Each wheel of a skid-steered patrol robot needs its own axle, 400 a year. Measured outward from the inner bearing ring's inboard face, two 20 mm bearing rings span 0 to 22 and 108 to 130 mm, with their balls at 16 and 114 mm. A 20 mm lip seal runs at 98 to 105 mm. A 20 mm bore sprocket lies at 42 to 73 mm, its chain at 69.4 mm at worst. A 20 mm bore wheel hub spans 134 to 178 mm, and an M16 locknut with a 3 mm washer clamps it. Sprocket and hub take 6 × 6 × 25 mm keys, centred at 57.5 and 154 mm. The drive gives 60 N m, and the chain pulls 2.7 kN. The wheel, centred at 172 mm, brings 310 N upward and 250 N sideways at the ground, 157.5 mm below the axis. Water and grit reach the outer end.

The bearings fix the diameter at 20 mm, so bending at the sprocket decides the steel. The chain gives 2.7 kN × 53 × 45/98 = 66 N m there, and the wheel adds up to 31 N m. Summed, that is 97 N m on the 640 mm³ left beside the keyway, or 150 MPa, and 170 MPa with the torque's 42 MPa of shear: just over half of C45's yield of 305 MPa. The axle turns under this load, though, so the bending reverses, and beside a keyway C45 bears only some 100 MPa of that without end. The peak passes this, but it needs one wheel to take all of its side's drive at the current limit, and must stay rare. Turning on dry ground takes 31 N m a side, shared by two wheels with 135 N on each. The chain then gives 17 N m and the wheel 14 N m, or 48 MPa together, which the axle bears for good. The axle is turned in two set-ups, its keyways are milled, and it is zinc-plated. The long seat is ground to 19.98 mm, so the bearings slide on and the seal has a smooth track. A collar 26 mm across and 4 mm wide fills the gap between outer bearing and hub, and gives the locknut something to clamp the hub against. The seat ends 5 mm inside the hub, so the washer presses on the hub and never on the axle's shoulder. A 4 mm relief runs out the M16 thread.

The part in CadQuery (millimetres):

```python
"""Stub axle. Two keyways, a collar between bearing and hub, and M16 behind a relief. The long seat is ground; the seal goes over its keyway on a thin sleeve.
z runs outward from the axle's inboard end, which lies 1 mm inboard of the inner bearing ring; names ending in _X count from the robot's middle."""

import cadquery as cq

TRACK = 448
RIM_T = 2
WHEEL_X = TRACK / 2
PLATE = 4
HULL_X = 150
RAIL_X = 76
AXLE_D = 20
AXLE_FIT = 0.02
RING_H = 24
CARRIER_T = 8
SPROCKET_L = 31
GEARBOX_X = RAIL_X - PLATE
OUTPUT_SHOULDER = 22
SPROCKET_X = GEARBOX_X + OUTPUT_SHOULDER + SPROCKET_L  # outer face of the axle's sprocket
KEY_W = 6
KEY_L = 25
KEYWAY_DEPTH = 3.5
AXLE_X, COLLAR_X, COLLAR_D, COLLAR_W = RAIL_X - RING_H - 1, HULL_X + CARRIER_T + RING_H, 26, 4
HUB_X = COLLAR_X + COLLAR_W
HUB_FACE = WHEEL_X - RIM_T - HUB_X
HUB_L = HUB_FACE + 8
KEYS_X = (SPROCKET_X - SPROCKET_L / 2, HUB_X + 20)

AXLE_SEAT_R, AXLE_COLLAR_Z, AXLE_THREAD_Z = (AXLE_D - AXLE_FIT) / 2, COLLAR_X - AXLE_X, HUB_X + HUB_L - 5 - AXLE_X
AXLE_L = AXLE_THREAD_Z + 30
AXLE_INNER = [(AXLE_SEAT_R - 1, 0), (AXLE_SEAT_R, 2), (AXLE_SEAT_R, AXLE_COLLAR_Z), (COLLAR_D / 2, AXLE_COLLAR_Z)]
AXLE_OUTER = [(COLLAR_D / 2, AXLE_COLLAR_Z + COLLAR_W), (AXLE_SEAT_R, AXLE_COLLAR_Z + COLLAR_W), (AXLE_SEAT_R, AXLE_THREAD_Z - 0.8), (AXLE_SEAT_R - 0.8, AXLE_THREAD_Z),
              (6.5, AXLE_THREAD_Z), (6.5, AXLE_THREAD_Z + 4), (8, AXLE_THREAD_Z + 4), (8, AXLE_L - 1.5), (6.5, AXLE_L)]

keyways = (
    cq.Workplane("YZ")
    .workplane(offset=AXLE_D / 2 - KEYWAY_DEPTH)
    .pushPoints([(0, x - AXLE_X) for x in KEYS_X])
    .slot2D(KEY_L + 0.2, KEY_W, 90)
    .extrude(KEY_W)
)

axle = (
    cq.Workplane("XZ")
    .polyline([(0, 0), *AXLE_INNER, *AXLE_OUTER, (0, AXLE_L)])
    .close()
    .revolve(360, (0, 0, 0), (0, 1, 0))
    .cut(keyways)
)

result = axle
```
